Two AA cells lie side by side, head to tail, in a battery well. At one end they must be joined in series, and that is this part's job. Current is up to 0.43 A.

Datum: the middle of the well, on the outer face of its roof; y points to the end concerned. The cells' axes are at x = ±8, 9.2 below. With nominal cells in, the plus pole lies at y = 24.8 and the minus pole at y = 25.5. Press on each with 1.5 N or more, and survive years of cell changes without going slack.

The roof offers two pegs, 2.4 across, at x = ±8, y = 19.5, whose ends are spread by heat afterwards. Slots 6 wide, from y = 24.0 to 27.8, lead down to the poles. Inside, ribs 6.2 apart flank each pole. The well's end wall is at y = 29.5. Make 400,000 a year.

One piece that conducts, springs and joins both cells means stamped spring steel, nickel-plated for the contact. I use 0.25 mm strip.

The foot, 27 × 8, lies on the roof with two 2.6 holes over the pegs. From it two leaves, 5 wide, reach out and bend down through the slots, which leaves 0.6 to the ribs on each side. Each leaf leans 15° toward its cell and ends in a rounded nose at the pole's height, then a tail angled away at 40° so that a cell slides in past it.

The shape is drawn with the plus pole touching. Free, the leaves are set 5° further in, about 0.85 mm at the nose. The down-leg and the free part of the foot together give about 1.9 N/mm, so the plus pole gets about 1.6 N and the minus pole, 0.7 further out, about 2.9 N. That bends the leaf with 2.9 × 9.6 / 0.052 = 535 MPa, which hardened spring steel stands without setting.

CAD program (CadQuery, mm):

```python
"""Bridge contact. Its origin lies under the middle of the foot, at y = 19.5 from the brief's datum."""

from math import cos, radians, sin, tan
import cadquery as cq

WALL = 1.6
PLAY = 0.2
PEG_D = 2.4
SHEET_T = 1
CARRIER_T = 2
CARRIER_RISE = 2.5
CARRIER_TOP = SHEET_T + CARRIER_T
BASE_Z = CARRIER_TOP + CARRIER_RISE
CELL_L = 50.3
CELL_Z = BASE_Z + 9.1
CELL_X = 8
WELL_ROOF = CELL_Z + 7.6
WELL_TOP = WELL_ROOF + WALL
CONTACT_T, CONTACT_BEND_R, LEAF_W, LEAF_LEAN, TAIL_LEAN, TAIL_L = 0.25, 1, 5, 15, 40, 3
CELL_SHIFT = 0.35  # each cell lies off centre, so its minus leaf is bent further and holds it against the ribs at its plus end
PLUS_Y = CELL_L / 2 - CELL_SHIFT
FOOT_Y, FOOT_L, FOOT_W, FOOT_R, CONTACT_HOLE_D = 19.5, 8, 11, 0.8, PEG_D + PLAY


def polar(radius, angle):
    return radius * cos(radians(angle)), radius * sin(radians(angle))


CONTACT_MID_R = CONTACT_BEND_R + CONTACT_T / 2


def leaf_line():
    """Knee, nose and tip of a leaf's middle line as (y, z), with the nose on a plus pole."""
    centre = cq.Vector(PLUS_Y - FOOT_Y + CONTACT_BEND_R + CONTACT_T, CELL_Z - WELL_TOP)
    nose = centre - cq.Vector(*polar(CONTACT_MID_R / cos(radians(TAIL_LEAN + LEAF_LEAN) / 2), (TAIL_LEAN - LEAF_LEAN) / 2))
    drop = CONTACT_T / 2 - nose.y
    return nose + cq.Vector(drop * tan(radians(LEAF_LEAN)), drop), nose, nose + cq.Vector(*polar(TAIL_L, TAIL_LEAN - 90))


def bent_strip(corners, width):
    """A strip along a middle line with two bends, which starts at the origin."""
    points = [cq.Vector(0, CONTACT_T / 2), *corners]
    runs = [(b - a).normalized() for a, b in zip(points, points[1:])]

    # ends of the three straight runs, where the bends begin and end
    ends = [points[0]]
    for corner, before, after in zip(corners, runs, runs[1:]):
        reach = CONTACT_MID_R * tan(before.getAngle(after) / 2)
        ends += [corner - before * reach, corner + after * reach]
    ends.append(points[-1])

    upper, lower = [], []
    for i, end in enumerate(ends):
        run = runs[i // 2]
        dy, dz = -run.y * CONTACT_T / 2, run.x * CONTACT_T / 2
        upper.append((end.x + dy, end.y + dz))
        lower.append((end.x - dy, end.y - dz))

    return (
        cq.Workplane("YZ")
        .moveTo(*upper[0])
        .lineTo(*upper[1])
        .tangentArcPoint(upper[2], relative=False)
        .lineTo(*upper[3])
        .tangentArcPoint(upper[4], relative=False)
        .lineTo(*upper[5])
        .lineTo(*lower[5])
        .lineTo(*lower[4])
        .tangentArcPoint(lower[3], relative=False)
        .lineTo(*lower[2])
        .tangentArcPoint(lower[1], relative=False)
        .lineTo(*lower[0])
        .close()
        .extrude(width / 2, both=True)
    )


leaf = bent_strip(leaf_line(), LEAF_W)
holes = cq.Workplane("XY").rarray(2 * CELL_X, 1, 2, 1).circle(CONTACT_HOLE_D / 2).extrude(0.5, both=True)

result = (
    cq.Workplane("XY")
    .box(FOOT_W + 2 * CELL_X, FOOT_L, CONTACT_T, centered=(True, True, False))
    .edges("|Z")
    .fillet(FOOT_R)
    .union(leaf.translate((-CELL_X, 0, 0)))
    .union(leaf.translate((CELL_X, 0, 0)))
    .cut(holes)
)
```
